We need a foot for a 117 kg floor-standing press, one under each side, running front to back. The frame's sole plate rests on it 76 mm above the floor, held by two M12 bolts 64 mm apart, front and rear of the middle. A stiffening rib, 300 mm long, 40 mm wide and 40 mm deep, goes under the top, centred.

The foot stands on concrete and takes one M12 anchor with a 24 mm washer at each end. The floor space is 600 mm deep, and the foot may be 80 mm wide.

Pressing forces stay in the frame. The user pushes down on the handle with up to 400 N, 566 mm in front of the middle, and the press must not tip even before it is anchored. At worst, about 1,150 N comes up from the floor near the front of one foot. Rooms are damp and unheated. Make it for 3,000 pieces a year.

One strip bent to a hat shape gives a raised seat for the frame, room below it for nuts and rib, and two flanges for the anchors. It is laser-cut from 5 mm S355, 75 mm wide, and bent four times by 55 degrees. The inside radius is 6 mm, more than the thickness, so the bends do not crack.

The foot is 540 mm long. The handle tips with 400 N × (566 − 270) mm = 118 Nm, and the weight holds with 1,148 N × 270 mm = 310 Nm.

The top is flat for 307 mm, so the 300 mm rib lies clear of the bends. Beyond the rib the strip works alone: 1,150 N × 62 mm / (75 × 5² / 6) = 228 MPa, which is why it is S355.

The 13 mm anchor holes are 486 mm apart. Each is 24 mm clear of the bend, so its washer lies flat. The bolt holes are 13.5 mm. Outer edges are broken 0.3 mm, and the foot is powder-coated.

The part in CadQuery (millimetres):

```python
"""Foot."""

from math import radians, tan
import cadquery as cq

M12_CLEAR = 13.5
EDGE_BREAK = 0.3  # on cut edges that a hand meets, where the piece is not tumbled
STRIP_T = 5
FOOT_W, FOOT_L, FOOT_H, FOOT_TOP, FOOT_ANGLE, FOOT_R = 75, 540, 76, 316, 55, 6
ANCHOR_D, ANCHOR_SPAN = 13, 486
FOOT_BOLT_SPAN = 64  # the soles and their bolts
FOOT_KNEE = FOOT_TOP / 2 + (FOOT_H - STRIP_T) / tan(radians(FOOT_ANGLE))
MITRE = STRIP_T / 2 * tan(radians(FOOT_ANGLE / 2))  # from the centreline's corner to the strip's, along x

# the strip's section with sharp bends
upper = [(-FOOT_L / 2, STRIP_T), (-FOOT_KNEE - MITRE, STRIP_T), (-FOOT_TOP / 2 - MITRE, FOOT_H),
         (FOOT_TOP / 2 + MITRE, FOOT_H), (FOOT_KNEE + MITRE, STRIP_T), (FOOT_L / 2, STRIP_T)]
lower = [(FOOT_L / 2, 0), (FOOT_KNEE - MITRE, 0), (FOOT_TOP / 2 - MITRE, FOOT_H - STRIP_T),
         (-FOOT_TOP / 2 + MITRE, FOOT_H - STRIP_T), (-FOOT_KNEE + MITRE, 0), (-FOOT_L / 2, 0)]

result = (
    cq.Workplane("XZ")
    .polyline(upper + lower)
    .close()
    .extrude(FOOT_W / 2, both=True)
    # inside of the bends, then outside
    .edges("|Y and (not (<Z or >Z or <X or >X))")
    .fillet(FOOT_R)
    .edges("|Y and (<Z or >Z) and (not (<X or >X))")
    .fillet(FOOT_R + STRIP_T)
    .faces("|X or |Y")
    .edges()
    .chamfer(EDGE_BREAK)
    .copyWorkplane(cq.Workplane("XY", origin=(0, 0, FOOT_H)))
    .rarray(ANCHOR_SPAN, 1, 2, 1)
    .hole(ANCHOR_D)
    .rarray(FOOT_BOLT_SPAN, 1, 2, 1)
    .hole(M12_CLEAR)
)
```
